- Stops a shovel's shaft at the far end of its socket, so that the shaft's lock lines up.
- Datum: the socket's axis and its flat end face. The bore is a dished oval, 36.2 x 26.0 mm, with a wall of at least 1.7 mm round it.
- The shaft's nose lands inside the bore on a rim about 1.8 mm wide. The rim's outline is 32.0 x 21.8 mm.
- A stab puts 1,000 N through this rim.
- Snow melts and freezes again in the socket; water and air must pass.
- It is joined to the 6061 aluminium socket before the two are heat-treated together.
- Required: 20,000 a year.

A flat plate is enough, because the nose lands close to the socket's wall. I stamp it from 2 mm 6061 sheet, which can be welded to an aluminium socket and hardened with it.

The outline follows the bore but is 0.8 mm larger a side, 37.8 x 27.6 mm. It therefore laps onto the socket's end face and leaves the outer part of that wall free for the weld bead.

A stab pushes the plate away from the socket's end face, so the weld at the plate's edge holds it, not that face. The weld runs round the back and both sides; the front end, toward the blade, has none. The load acts about 3.8 mm inside the welded edge. Spread over the 70 mm or so of rim that lies beside the weld, 1,000 N gives about 54 N mm per mm of edge, or roughly 81 MPa in 2 mm of sheet.

An 8 mm hole in the middle drains the socket and lets air out as the shaft goes in. It lies well inside the nose's rim, and the same press stroke makes hole and outline.

The part in CadQuery (millimetres):

```python
"""Socket seat."""

import math
import cadquery as cq

SKIN = OVAL_L, OVAL_W, LOBE_X = 35.6, 25.4, 9.6
DISH, LOBE_Y = 2, 7
SOCKET_PLAY = 0.3
SEAT_T, SEAT_LAP, SEAT_DRAIN = 2, 0.8, 8  # the plate on the socket's far end, which stops the shaft


def sin(degrees):
    return math.sin(math.radians(degrees))


def cos(degrees):
    return math.cos(math.radians(degrees))


def oval(sizes, depth=0.0, dish=DISH):
    """The section that lies depth inside an oval; a negative dish crowns the long sides."""
    length, width, lobe = sizes
    r, bulge = width / 2 - LOBE_Y - depth, (length - width) / 2 + LOBE_Y - lobe
    end = 2 * math.degrees(math.atan(bulge / LOBE_Y))
    side = 90 + 2 * math.degrees(math.atan(dish / lobe))
    a, b, c = [(lobe + r * cos(t), LOBE_Y + r * sin(t)) for t in (end, (end + side) / 2, side)]
    x, y = length / 2 - depth, LOBE_Y + r - dish
    return (
        cq.Workplane("XY")
        .moveTo(a[0], -a[1])
        .threePointArc((x, 0), a)
        .threePointArc(b, c)
        .threePointArc((0, y), (-c[0], c[1]))
        .threePointArc((-b[0], b[1]), (-a[0], a[1]))
        .threePointArc((-x, 0), (-a[0], -a[1]))
        .threePointArc((-b[0], -b[1]), (-c[0], -c[1]))
        .threePointArc((0, -y), (c[0], -c[1]))
        .threePointArc((b[0], -b[1]), (a[0], -a[1]))
        .close()
    )


seat = (
    oval(SKIN, -SOCKET_PLAY - SEAT_LAP)
    .extrude(SEAT_T)
    .faces(">Z")
    .workplane(origin=(0, 0, 0))
    .hole(SEAT_DRAIN)
)

result = seat
```
